The pipetting gantry of a slide stainer hangs from a beam above the deck. One support stands under each end of the beam, and the same part must serve both ends. 800 a year.

Datum: deck surface, end face of the beam, and the beam's centre line.

- The beam's underside is 376 mm above the deck.
- Deck: two M6 threads, 36 mm apart across the beam, 27 mm in from the beam's end. The beam has 6.6 mm holes directly above them.
- Beam, guides and moving arm weigh about 10 kg. The arm's drive pushes along the beam with up to 95 N.
- A plate on the beam's end reaches 4 mm below the beam, so nothing may project past the end there.
- At one end an M5 nut, 8 mm across flats, hangs below the beam midway between the screws. It moves 6 mm along the beam.
- At the other end a motor hangs below the beam, 51 mm in from the end.
- Indoors, with splashes.

Sideways force decides this part; the weight is minor. If one foot takes half of 95 N at 376 mm, its moment is 17.9 N m. On a foot 92 mm wide and 5 mm thick, less two 6.6 mm holes, that is about 54 MPa, and 5052-H32 carries well over three times as much.

I laser-cut and fold it from 5 mm sheet. This alloy bends without cracking at a 6.5 mm inside radius, and 800 a year do not call for a casting tool.

The web is 122 mm wide and stands flush with the beam's end. Its sides turn in 35 mm as flanges, which stiffen it in both directions. Foot and head fold the same way, 45 mm deep. They reach past the screws and stay 6 mm from the motor.

A 14 × 19 mm opening in the head clears the nut over its travel. It sits on the centre line, so the part works at either end when turned round. Two windows are cut in the web.

The part in OpenSCAD (millimetres):

```openscad
// Upright, drawn under the beam's end at y = -362. x runs from the beam's centre line, y from the middle of its length; z is up, with the deck at 720.

$fn = 96;
eps = 0.01;

CLEAR_M6 = 6.6;  // clearance hole, ISO 273
DECK_Z = 720;
BEAM_Y = 362;
BEAM_Z = 1096;
X_IDLER_Y = 335;

y = -BEAM_Y;
t = 5;
bend = 6.5;  // inside radius
feet = [for (s = [-18, 18]) [s, -335]];


module rect(u0, u1, v0, v1, radius) {
    translate([u0 + radius, v0 + radius])
        offset(r = radius)
            square([u1 - u0 - 2 * radius, v1 - v0 - 2 * radius]);
}

module oblong(u, v, length, width, radius) {
    rect(u - length / 2, u + length / 2, v - width / 2, v + width / 2, radius);
}

// A block on the x axis with its two lower corners rounded.
module trough(width, depth, radius) {
    hull() {
        for (s = [-1, 1])
            translate([s * (width / 2 - radius), radius])
                circle(radius);
        translate([-width / 2, radius])
            square([width, depth - radius]);
    }
}

// The section of folded sheet: the web lies on the x axis, the flanges point to +y.
module channel(width, depth) {
    difference() {
        trough(width, depth, bend + t);
        translate([0, t])
            trough(width - 2 * t, depth, bend);
    }
}

// Cuts a sketch through a flange whose underside is at z.
module flange_cut(z) {
    translate([0, 0, z - eps])
        linear_extrude(t + 2 * eps)
            children();
}

module foot_holes() {
    for (p = feet)
        translate(p)
            circle(d = CLEAR_M6);
}


difference() {
    union() {
        // web with the top and bottom flanges
        translate([0, y, (DECK_Z + BEAM_Z) / 2])
            rotate([0, -90, 0])
                linear_extrude(92, center = true)
                    channel(BEAM_Z - DECK_Z, 45);

        // web with the side flanges
        translate([0, y, DECK_Z + 15])
            linear_extrude(BEAM_Z - DECK_Z - 30)
                channel(122, 35);
    }

    // windows in the web
    translate([0, y + t + eps, 0])
        rotate([90, 0, 0])
            linear_extrude(t + 2 * eps) {
                rect(-28, 28, 1005, 1055, 8);
                rect(-20, 20, 800, 970, 8);
            }

    flange_cut(DECK_Z) foot_holes();
    flange_cut(BEAM_Z - t) foot_holes();
    flange_cut(BEAM_Z - t) oblong(0, -X_IDLER_Y, 14, 19, 6);  // for the idler's nut
}
```
